Please design the endless track for one side of an underwater hull crawler. The rear wheel drives it; it must turn the front wheel and pass on 16 N.

Datum: the wheel axes, 314 mm apart. Each wheel has two toothed rims 84 mm across, with 32 grooves each. A groove is 5.2 mm wide at the mouth, 3.2 mm at 2.8 mm depth, and at least 3.3 mm deep. The pitch radius is 43.2 mm. Between the rims is a 13 mm lane where a drive belt runs, its back 36.1 mm from the axis. Midway between the wheels this belt turns round its drive pulley, under the track's upper run; there its back stands 37.5 mm above the plane of the axes. Wheel flanges stand 28 mm apart. The running surface must lie 55 mm from the axes, level with neighbouring rollers.

The axles adjust by only 1 mm either way. Sea water, painted hulls. 400 a year.

With so little adjustment, the track must bring its own tension. I press it in EPDM of 85 Shore A with its centres at 308 mm, 6 mm short, so its length is 12 mm under size. Stretching 888 mm by 12 mm is 1.35 per cent. On a band of 26 x 4 mm, at a modulus near 12 MPa, that gives about 17 N in each run. No cord is needed.

The track needs that much. A pull of 16 N takes 8 N from the slack run and leaves 9 N, and rubber held stretched can lose a third of its tension over the months. The 17 N then fall to about 11 N, and the slack run keeps 3 N. With centres at 310 mm, 8 mm of stretch would give only 11 N new and about 7 N later, less than the pull takes, and the slack run would hang loose.

The 26 mm width leaves 1 mm to each flange. Inside are 106 cross ribs, which fall on the wheels' pitch once stretched. They are 2.5 mm high, lower than the grooves are deep, and clear the belt's back by 3.4 mm on the wheels and 2.0 mm at the drive pulley. Under water the upper run sags about 1.4 mm there with 3 N left in it, and stays clear. In air, at the later 11 N, it sags about 2.5 mm and brushes the belt, so dry runs should be short. Half of each wheel is wrapped, so about 16 ribs share the pull.

Outside, 44 tapered lugs rise 9 mm above the band to reach the 55 mm radius. Being rubber, they are kind to paint.

The model, in CadQuery:

```python
"""Track. 85 Shore A, so that its stretch gives 17 N in each run, and 11 N once the rubber has relaxed; it passes on 16 N to the front wheel.
Drawn at its moulded length, so it lies into both wheels by that stretch.
The origin is midway between the wheel axes, at one edge of the track; the axes run along Z."""

import math
import cadquery as cq

WHEELBASE, ROLLER_D = 314, 110
AXLE_Z = ROLLER_D / 2
WHEEL_TEETH, RUN_TEETH, LUGS = 32, 37, 44
PITCH = WHEELBASE / RUN_TEETH
PITCH_R = WHEEL_TEETH * PITCH / math.tau
WHEEL_R = 42
BAND = 4
TRACK_WIDTH = 26
TRACK_CENTRES = WHEELBASE - 6  # the track is moulded short and stretched over the wheels


def turn(angle):
    return cq.Location(cq.Vector(0, 0, 0), cq.Vector(0, 0, 1), angle)


def on_track(count, offset=0.0):
    """Places on the track's inner face, evenly spaced along its pitch line, with Y pointing outward."""
    half = TRACK_CENTRES + math.pi * PITCH_R
    places = []
    for k in range(count):
        turned, s = divmod((k + offset) * 2 * half / count + TRACK_CENTRES / 2, half)
        angle = math.degrees(max(s - TRACK_CENTRES, 0) / PITCH_R)
        along = cq.Location(cq.Vector(min(s, TRACK_CENTRES) - TRACK_CENTRES / 2, 0, 0))
        places.append(turn(180 * turned) * along * turn(-angle) * cq.Location(cq.Vector(0, WHEEL_R, 0)))
    return places


def bars(points, places):
    """Bars across the track's full width, one at each place."""
    bar = cq.Workplane("XY").polyline(points).close().extrude(TRACK_WIDTH).val()
    return cq.Workplane("XY").pushPoints(places).eachpoint(lambda place: bar.moved(place), useLocalCoordinates=True)


lug_tip = AXLE_Z - WHEEL_R
lugs = bars([(-4.6, BAND - 1), (4.6, BAND - 1), (1.8, lug_tip), (-1.8, lug_tip)], on_track(LUGS, 0.5))
teeth = bars([(-1.1, -2.5), (1.1, -2.5), (2, 0.5), (-2, 0.5)], on_track(2 * RUN_TEETH + WHEEL_TEETH))

result = (
    cq.Workplane("XY")
    .slot2D(TRACK_CENTRES + 2 * (WHEEL_R + BAND), 2 * (WHEEL_R + BAND))
    .slot2D(TRACK_CENTRES + 2 * WHEEL_R, 2 * WHEEL_R)
    .extrude(TRACK_WIDTH)
    .union(lugs)
    .union(teeth)
)
```
